- One of three planet gears in the first stage of a small reducer, right behind the motor.
- Sun: 12 teeth, module 0.6, 20°, profile shift +0.3, at about 3,400 rpm.
- Ring gear: 48 teeth, fixed, cut for planets with a shift of -0.3.
- Turns on a hardened steel pin, 4.01 mm, 9 mm from the sun's axis, at about 1,800 rpm.
- Axial room: 5.5 mm between a steel washer and the carrier's face.
- Load at standstill: 4.6 N on a tooth at the sun and again at the ring, so 9.2 N on the pin. About a third of that in running.
- Continuous duty, greased once for life, warm from the motor. Low noise is wanted.
- 60,000 a year.

The load is small and the speed high, which suits a plastic wheel. At 4.6 N on a 5 mm wide tooth the root stress is about 6 MPa, and acetal runs quietly on steel. In running, some 3 N on the pin is 0.15 MPa at 0.38 m/s, light enough for a plain greased bore without a bush.

Eighteen teeth fill the space between a 12-tooth sun and a 48-tooth ring. The -0.3 shift balances the sun's.

A moulded wheel varies more than a cut one and swells when warm, so I allow 0.08 mm of backlash and a 4.2 mm bore on the 4.01 mm pin. The width of 5 mm leaves 0.25 mm free on each side.

The wheel is a plain disc with no web or hub. The wall from bore to tooth root is 2.4 mm all round, so it shrinks evenly and stays round.

The part in build123d (millimetres):

```python
"""Fast planet."""

from math import acos, cos, pi, radians, sin, tan
from build123d import *

MODULE = 0.6
PRESSURE_ANGLE = 20
PLANET_TEETH = 18
SHIFT = 0.3
MOULDED_BACKLASH = 0.08
ROOT_ROUND = 0.25
FAST_W = 5
FAST_BORE = 4.2


def gear(teeth, shift, backlash, addendum=1, dedendum=1.25):
    """An involute spur gear's outline, with a tooth on +x."""
    angle = radians(PRESSURE_ANGLE)
    base = MODULE * teeth / 2 * cos(angle)
    root, tip = (MODULE * (teeth / 2 + shift + k) for k in (-dedendum, addendum))
    half = (pi / 2 + 2 * shift * tan(angle) - backlash / MODULE) / teeth + tan(angle) - angle
    start = max(base, root)

    def point(r, tooth, side):
        roll = acos(min(1, base / r))
        a = 2 * pi * tooth / teeth + side * (half - tan(roll) + roll)
        return r * cos(a), r * sin(a)

    with BuildSketch() as outline:
        with BuildLine():
            for n in range(teeth):
                for side in (-1, 1):
                    Spline([point(start + (tip - start) * (k / 4) ** 1.5, n, side) for k in range(5)])
                    if root < base:
                        Line(point(root, n, side), point(base, n, side))
                RadiusArc(point(tip, n, -1), point(tip, n, 1), -tip)
                RadiusArc(point(root, n, 1), point(root, n + 1, -1), -root)
        make_face()
        if root < base:
            fillet(outline.vertices().sort_by_distance((0, 0, 0))[:2 * teeth], ROOT_ROUND)
    return outline.sketch


width = FAST_W
bore = FAST_BORE
backlash = MOULDED_BACKLASH

with BuildPart() as wheel:
    with BuildSketch():
        add(gear(PLANET_TEETH, -SHIFT, backlash), rotation=180 / PLANET_TEETH)
        Circle(bore / 2, mode=Mode.SUBTRACT)
    extrude(amount=width)

result = wheel.part
```
